A mower's owner turns a dial on top to raise or lower the cutter. Needed: the upright gear that takes this turn down into the sealed chassis. Datum: the top of a post in the chassis floor, z up, sizes in mm.

- Post: bore 11.4, 43 deep; its top bears the weight.
- It drives a ring gear: module 1.5, 64 teeth, 20 degrees, centre distance 72, teeth from z 0 to 8. The ring makes half a turn for each turn of the dial. The two must be meshed in one set position.
- Cover: bush of 10.4 bore from z 55.5 to 59.4; above it a 10 x 2 O-ring, up to z 62.
- Console: hole 10.6, up to z 65.
- Dial: D-shaped socket 8.3 across, flat 3.15 from the axis, seated at z 76, held by a 2.9 screw from above.
- Hand torque up to 1 N m. Slow, occasional turning; 20,000 a year.

Half speed at the ring means 32 teeth, 48 mm on the pitch circle. Gear, both journals and the dial's seat are one nylon moulding, so nothing can slip between dial and teeth. At 1 N m the tooth force is 1,000 / 24 = 42 N, little for teeth 8 mm wide in PA6.

The lower journal, 11.1 mm across, reaches 14 mm into the post, and the gear's face rests on the post's top. The upper journal is about 10 mm across and runs through bush and O-ring. A shoulder 0.3 mm under the bush keeps the shaft from lifting out of mesh.

The end is a D with its flat 3.06 mm from the axis, and has a 2.3 mm pilot for the screw. Thick nylon would sink and warp, so a long core hollows the shaft from below, and the gear is dished to a 3 mm web. A small dimple near the rim marks the meshing position.

CAD program (FreeCAD, mm):

```python
"""Height pinion, drawn at its height in the mower: z counts from the ground, and the top of the post is at z 119."""

import math
import FreeCAD as App
import Part
from FreeCAD import Vector

WALL = 3
SMALL_PILOT = 2.3
LEAD_IN = 0.6
NECK_Z = 181
CONSOLE_Z = 184
PIN_Z = 127
MODULE = 1.5
PINION_TEETH = 32
TEETH_WIDTH = 8
DIAL_SEAT_Z, DIAL_PHASE = 195, 180 / PINION_TEETH


def polar(radius, angle):
    return radius * math.cos(math.radians(angle)), radius * math.sin(math.radians(angle))


def slope(angle):
    return math.tan(math.radians(angle))


def peg(x, y, d, root, tip, draft=0.5):
    """A round boss or core pin of diameter d at height root."""
    length = abs(tip - root)
    return Part.makeCone(d / 2, d / 2 - length * slope(draft), length,
                         Vector(x, y, root), Vector(0, 0, math.copysign(1, tip - root)))


def turned(profile):
    """A profile (radius, z) revolved about the upright."""
    points = [Vector(r, 0, z) for r, z in profile]
    face = Part.Face(Part.makePolygon(points + points[:1]))
    return face.revolve(Vector(0, 0, 0), Vector(0, 0, 1), 360)


def spline(points):
    curve = Part.BSplineCurve()
    curve.interpolate(points)
    return curve.toShape()


def gear_teeth(teeth, z0, z1, backlash=0.3):
    """An involute spur gear of 20 degrees pressure angle, with a tooth on +x."""
    pitch, pressure = MODULE * teeth / 2, math.radians(20)
    base, root, tip = pitch * math.cos(pressure), pitch - 1.25 * MODULE, pitch + MODULE

    def involute(r):
        a = math.acos(min(base / r, 1))
        return math.tan(a) - a

    def half(r):
        return math.degrees((math.pi * MODULE - backlash) / (4 * pitch) + involute(pitch) - involute(r))

    def at(r, side, tooth):
        return Vector(*polar(r, 360 * tooth / teeth + side * half(r)), z0)

    radii, edges = [root + (tip - root) * k / 4 for k in range(5)], []
    for k in range(teeth):
        edges += [spline([at(r, -1, k) for r in radii]),
                  Part.LineSegment(at(tip, -1, k), at(tip, 1, k)).toShape(),
                  spline([at(r, 1, k) for r in radii[::-1]]),
                  Part.LineSegment(at(root, 1, k), at(root, -1, (k + 1) % teeth)).toShape()]
    return Part.Face(Part.Wire(edges)).extrude(Vector(0, 0, z1 - z0))


def d_shaft(d, flat, z0, z1, draft):
    sections = []
    for z, inset in ((z0, 0), (z1, (z1 - z0) * slope(draft))):
        x0, x1, y = flat - 2 * d + inset, flat - inset, d - inset
        sections.append(Part.makePolygon([Vector(x0, -y, z), Vector(x1, -y, z), Vector(x1, y, z),
                                          Vector(x0, y, z), Vector(x0, -y, z)]))
    return peg(0, 0, d, z0, z1, draft).common(Part.makeLoft(sections, True, True))


def timing_mark(radius, angle):
    """A dimple; those of ring gear and pinion face each other when the two are meshed in their set position."""
    return peg(*polar(radius, angle), 1.6, PIN_Z, PIN_Z - 0.4, 20)


def make_pinion():
    low, step, neck = PIN_Z - TEETH_WIDTH, NECK_Z - 6.8, CONSOLE_Z + 1.5
    pinion = gear_teeth(PINION_TEETH, low, PIN_Z)
    pinion = pinion.cut(peg(0, 0, 39, PIN_Z, low + WALL, 2))
    pinion = pinion.cut(timing_mark(20.8, 180 - DIAL_PHASE))
    post = turned([(0, low + WALL), (6.9, low + WALL), (6.4, step), (5.08, step),
                   (4.93, neck - LEAD_IN), (4.93 - LEAD_IN, neck), (0, neck)])
    pinion = pinion.multiFuse([peg(0, 0, 11.1, low, low - 14), post,
                               d_shaft(8.14, 3.06, neck, DIAL_SEAT_Z, 0.8)]).removeSplitter()
    pinion = pinion.cut(peg(0, 0, 6.6, low - 14, NECK_Z - 3, 0.6))
    pinion = pinion.cut(Part.makeCylinder(SMALL_PILOT / 2, DIAL_SEAT_Z - NECK_Z - 1, Vector(0, 0, NECK_Z + 1)))
    return pinion.removeSplitter()


result = make_pinion()
Part.show(result)
```
